Everything in a robot's head hangs on this part, which turns with the neck. The datum is the top face of the neck shaft's flange, 44 mm in diameter, on its axis. The flange has a 19.8 mm spigot and four M4 threads on a radius of 16, at 45° to straight ahead.

The face shell's four posts end 52 mm ahead of the axis, with M3 threads 30 to each side, 29 and 152 up. In the same plane sit a camera, 60 up, with M3 screws 12 to each side, and an eye board on M3 standoffs 34 to each side, 77 and 117 up. The camera's lead comes through from behind; so does the eye board's, whose plug sits on the centreline, 108 up.

A fixed rubber buffer, 8 mm thick, stands 28 behind the axis and reaches 3 up. The part must meet it 65 degrees either side of straight ahead. The head's inside radius is about 73 at the datum. A push of 80 N can act 89 up. We build 60 a year.

The parts it joins lie in two planes, one level on the shaft and one upright behind the face. A single fold connects them. I use 3 mm 5052-H32 sheet, which folds well, laser-cut, with the small holes drilled and tapped in a jig.

The upright is 82 mm wide and reaches about 160 mm up, just past the top posts, and its corners stay within 67 mm of the axis. At the fold a push of 80 N brings 7 N m, or 57 MPa, under a third of yield. An opening of 14 mm lets the camera's lead through, and one of 26 mm the eye board's.

The level foot does a second job as the turning stop. Its rear edges run radially, 73 degrees from straight behind. The buffer's half width takes up 8 of those, so each edge meets it at 65 degrees. No separate stop piece is needed.

The part in build123d (millimetres):

```python
"""Head bracket. Heights count from the floor, so the datum, the top of the neck shaft's flange, lies at z = 1183; straight ahead is -y."""

import math
from build123d import *

CAMERA_Z = 1243
BRACKET_Y, BRACKET_SCREWS = -52, [(x, z) for x in (-30, 30) for z in (1212, 1335)]
SHEET_T = 3
NECK_SCREW_R = 28
NECK_FLANGE = (1175, 1183)
NECK_FLANGE_D = 44
HEAD_SCREW_R = 16
NECK_RANGE = 60
NECK_OVERRUN = 5
BUFFER_D = 8
EYE_BOARD_Z = 1277
EYE_BOARD_HOLES = [(x, y) for x in (-34, 34) for y in (-17, 23)]


def tan(degrees):
    return math.tan(math.radians(degrees))


def polar(r, degrees):
    return r * math.cos(math.radians(degrees)), r * math.sin(math.radians(degrees))


def spokes(r, first=0):
    return [polar(r, first + 90 * k) for k in range(4)]


def shifted(points, x, y):
    return [(x + u, y + v) for u, v in points]


def holes(d, points):
    """Cuts round holes in the open sketch."""
    with Locations(*points):
        Circle(d / 2, mode=Mode.SUBTRACT)


def bent_strip(t, *points):
    """The section of a sheet bent along a centre line, with inside radii of one thickness."""
    line = Wire.make_polygon(points, close=False)
    line = line.fillet_2d(1.5 * t, [v for v in line.vertices() if any((Vector(v) - Vector(p)).length < 1e-6 for p in points[1:-1])])
    a, b = (line.offset_2d(t / 2, side=side, closed=False) for side in (Side.LEFT, Side.RIGHT))
    ends = [Edge.make_line(a @ k, min((b @ 0, b @ 1), key=lambda p: (p - a @ k).length)) for k in (0, 1)]
    return Face(Wire([Edge.make_line(*[[round(v, 7) for v in e @ k] for k in (0, 1)]) if e.geom_type == GeomType.LINE else e for e in [*a.edges(), *b.edges(), *ends]]))


def flange(origin, outward, width, height, t, up=1):
    """A tab bent square from a sheet's edge. origin: the middle of that edge, at half the thickness; height: from there."""
    plane = Plane(origin, x_dir=outward, z_dir=Vector(outward).cross(Vector(0, 0, up)))
    with BuildPart() as tab:
        with BuildSketch(plane):
            add(bent_strip(t, (-1, 0), (1.5 * t, 0), (1.5 * t, height)))
        extrude(amount=width / 2, both=True)
        fillet(tab.edges().group_by(Axis((0, 0, 0), (0, 0, up)))[-1].sort_by(SortBy.LENGTH)[:2], 5)
    return tab.part


NECK_STOP = NECK_RANGE + NECK_OVERRUN + math.degrees(math.asin(BUFFER_D / 2 / NECK_SCREW_R))  # the head bracket's two stop edges, from straight behind
CAMERA_SCREWS = [(x, CAMERA_Z) for x in (-12, 12)]
EYE_PLUG_Z = EYE_BOARD_Z + 14

t, z, root, half = SHEET_T, NECK_FLANGE[1], BRACKET_Y + 2 * SHEET_T, 41
with BuildPart() as bracket:
    with BuildSketch(Plane.XY.offset(z)) as outline:
        Polygon((-half, root), (half, root), (half, half / tan(NECK_STOP)), (0, 0), (-half, half / tan(NECK_STOP)), align=None)
        fillet(outline.vertices().group_by(Axis.Y)[-1], 4)
        Circle(NECK_FLANGE_D / 2)
        holes(20, [(0, 0)])
        holes(4.5, spokes(HEAD_SCREW_R, 45))
    extrude(amount=t)
    add(flange((0, root, z + t / 2), (0, -1, 0), 2 * half, BRACKET_SCREWS[1][1] + 7 - z, t))
    with BuildSketch(Plane.XZ.offset(-BRACKET_Y)):
        for d, points in ((4, BRACKET_SCREWS), (3.4, CAMERA_SCREWS), (3, shifted(EYE_BOARD_HOLES, 0, EYE_BOARD_Z)), (14, [(0, CAMERA_Z)]), (26, [(0, EYE_PLUG_Z)])):
            with Locations(*points):
                Circle(d / 2)
    extrude(amount=-t, mode=Mode.SUBTRACT)

result = bracket.part
```
